Design the floor of a tabletop gas griddle's burner box. It closes the box below the flames and lets in air.

Datum: middle of the case's lower front edge; x right, y rearward, z up (mm).

- It lies on the case's inward flanges, top face z = 0.8. Side walls' inner faces x = ±274.2; rear wall's inner face y = 324.2.
- Flange holes, 3.2: x = ±262 at y = 120, 220, 302; and x = 0, y = 313.
- Four feet clamp through 9 mm holes at x = ±262, y = 65 and 274; up to 230 N each.
- A baffle in front, rear face y = 42.8, has 3.2 holes at x = 0 and ±236, z = 10.
- A bracket needs 3.2 holes at x = ±31, y = 180.
- Burner legs run fore and aft at x = ±59 and ±177, 37 mm above the flanges.
- Air: up to 1.7 litres a second, without grease falling straight through.

Yearly need: 150,000.

The floor is 0.8 mm galvanised steel, pierced, louvred and folded in a progressive die. Its front edge turns up to z = 16, so the baffle's three rivets go through flat sheet and the front edge is stiff.

Plain holes would let grease drop onto the table. I lance louvres instead: each has a roof 6 mm high and opens at one side. Twelve of 60 x 16 lie in three rows under the lines of the burner legs. Four of 90 x 12 run fore and aft outside the outer legs, at x = ±205 and ±230.

Each opening is about 5.2 mm high, and together they give about 50 cm². At 1.7 litres a second the air passes at 1,700 / 50 = 34 cm/s, slow enough not to disturb the flames.

The louvres rise inward, so the underside stays flat on the flanges. The feet's holes are in flat sheet, where their nuts clamp floor and flange together.

CAD program (FreeCAD, mm):

```python
"""Bottom panel."""

import math

import FreeCAD as App
import Part
from FreeCAD import Vector

T, BEND_R = 0.8, 1  # sheet thickness, inside radius of the bend
BEND = T + BEND_R
RIVET_HOLE = 3.2
M8_HOLE = 9
WIDTH = 550
DEPTH = 325
HALF = WIDTH / 2
FOOT_X = 262
FOOT_YS = (65, 274)
BAFFLE_Y, FOLD_H = 42, 16
HAT_Y = 180
HAT_RIVET_X = 31
FLOOR_RIVETS = [Vector(s * FOOT_X, y, 0) for s in (-1, 1) for y in (120, 220, 302)] + [Vector(0, DEPTH - 12, 0)]
FOLD_RIVETS = [(x, 10) for x in (-236, 0, 236)]  # x, z
FEET = [Vector(s * FOOT_X, y, 0) for s in (-1, 1) for y in FOOT_YS]
KNOB_X = 118
LEG_X = 59
LEG_XS = [s * KNOB_X + u * LEG_X for s in (-1, 1) for u in (-1, 1)]
LOUVRE = dict(l=60, w=16, h=6)
LONG_LOUVRE = dict(l=90, w=12, h=6)
FLOOR_FORMS = (
    [(LOUVRE, App.Placement(Vector(x, y, 2 * T), App.Rotation())) for x in LEG_XS for y in (72, 250, 284)]
    + [(LONG_LOUVRE, App.Placement(Vector(s * x, 165, 2 * T), App.Rotation(Vector(0, 0, 1), s * 90)))
       for s in (-1, 1) for x in (205, 230)])


def pins(places, d, axis=Vector(0, 0, 1), depth=2 * BEND):
    """Cutters for holes, reaching depth to both sides of the plane."""
    return [Part.makeCylinder(d / 2, 2 * depth, p - axis * depth, axis) for p in places]


def form_punch(l, w, h):
    punch = Part.makeWedge(-l / 2, 0, -w / 2, w / 2, h - l / 2,
                           l / 2, h, w / 2, w / 2, l / 2 - h)
    return punch.rotated(Vector(0, 0, 0), Vector(1, 0, 0), 90)


def strike(body, forms):
    """Louvres in the sheet."""
    for form, place in forms:
        punch = form_punch(**form)
        punch.Placement = place * punch.Placement
        body = body.fuse(punch)
        punch.translate(Vector(0, 0, -T))
        body = body.cut(punch)
    return body


y = BAFFLE_Y + 1.5 * T
x0 = -(HALF - BEND)
bend_y, bend_z = y + T / 2 + BEND_R, T + BEND  # centre of the bend
k = math.sqrt(0.5)

p1 = Vector(x0, y - T / 2, FOLD_H)
p2 = Vector(x0, y - T / 2, bend_z)
p3 = Vector(x0, bend_y, T)
p4 = Vector(x0, DEPTH - 3, T)
p5 = Vector(x0, DEPTH - 3, 2 * T)
p6 = Vector(x0, bend_y, 2 * T)
p7 = Vector(x0, y + T / 2, bend_z)
p8 = Vector(x0, y + T / 2, FOLD_H)
outer = Vector(x0, bend_y - k * BEND, bend_z - k * BEND)
inner = Vector(x0, bend_y - k * BEND_R, bend_z - k * BEND_R)
profile = Part.Wire([
    Part.LineSegment(p1, p2).toShape(),
    Part.Arc(p2, outer, p3).toShape(),
    Part.LineSegment(p3, p4).toShape(),
    Part.LineSegment(p4, p5).toShape(),
    Part.LineSegment(p5, p6).toShape(),
    Part.Arc(p6, inner, p7).toShape(),
    Part.LineSegment(p7, p8).toShape(),
    Part.LineSegment(p8, p1).toShape(),
])
bottom = Part.Face(profile).extrude(Vector(2 * (HALF - BEND), 0, 0))

bottom = bottom.cut(
    pins(FEET, M8_HOLE)
    + pins(FLOOR_RIVETS + [Vector(s * HAT_RIVET_X, HAT_Y, 0) for s in (-1, 1)], RIVET_HOLE)
    + pins([Vector(x, y, z) for x, z in FOLD_RIVETS], RIVET_HOLE, Vector(0, 1, 0))
)
bottom = strike(bottom, FLOOR_FORMS)

result = bottom.removeSplitter()
Part.show(result)
```
